Design the screw that draws together the two titanium halves of a 22 mm platter, which grip a shaft between them. Two are used per stage, so 600 a year. Each pulls with 9.5 N, set by hand through three disc springs under its head.

Along the screw, from the seat on the first half:
- the springs stand 0.48 mm high outward, with a 1.25 mm bore and a 2.5 mm rim that bears on the head;
- inward come 2 mm of metal with a 1.3 mm hole, then a 0.5 mm gap;
- the second half has an M1.2 thread from 3.4 to 7 mm.

The screw's axis passes 9.5 mm from the platter's axis, and the seat lies 2.25 mm off the parallel plane through that axis. Nothing may sweep beyond a radius of 11.5 mm. A holder lies on the load face, 1.05 mm in front of the screw's axis, and ends 8 mm from the platter's centre line.

It works in 30 T and vacuum, from 1 K to 400 K, which includes a bake at 120 °C.

Titanium would gall in the titanium thread and steel may be magnetic, so the screw is turned from beryllium copper bar and its slot is sawn. Strength is no issue: 9.5 N on the thread's 0.63 mm² core is 15 MPa.

The shank is 6 mm long. Less the 0.48 mm of springs, it ends 5.5 mm past the seat, which puts 1.9 mm, or seven pitches, in the thread behind the tip's 0.2 mm chamfer. Its first 3 mm stay plain, because springs, first half and gap add up to 2.98 mm. The springs then slide on a smooth shank and cannot catch in a thread.

A 2.5 mm head supports the full rim of the last spring. It stands 0.2 mm proud of the load face, but starts 8.25 mm from the centre line, clear of the holder. At 0.7 mm high, its outer corner sweeps a radius of 11.3 mm. The 0.5 mm slot is 0.35 mm deep, half the head's height.

The model, in build123d:

```python
"""Clamp screw."""

from build123d import *

EDGE = 0.2
M12 = 1.2
CLAMP_SCREW = dict(d=M12, length=6, head_d=2.5, head_h=0.7, slot_w=0.5, slot_h=0.35)
ON_TOP = (Align.CENTER, Align.CENTER, Align.MIN)
BELOW = (Align.CENTER, Align.CENTER, Align.MAX)


def slotted_screw(d, length, head_d, head_h, slot_w, slot_h, countersunk=False):
    """The origin lies under the head, and the shank points to -z."""
    with BuildPart() as screw:
        Cylinder(head_d / 2, head_h, align=ON_TOP)
        if countersunk:
            chamfer(screw.edges().sort_by(Axis.Z)[0], (head_d - d) / 2)
        Cylinder(d / 2, length, align=BELOW)
        chamfer(screw.edges().sort_by(Axis.Z)[0], EDGE)
        with Locations((0, 0, head_h)):
            Box(2 * head_d, slot_w, slot_h, align=BELOW, mode=Mode.SUBTRACT)
    return screw.part


result = slotted_screw(**CLAMP_SCREW)
```
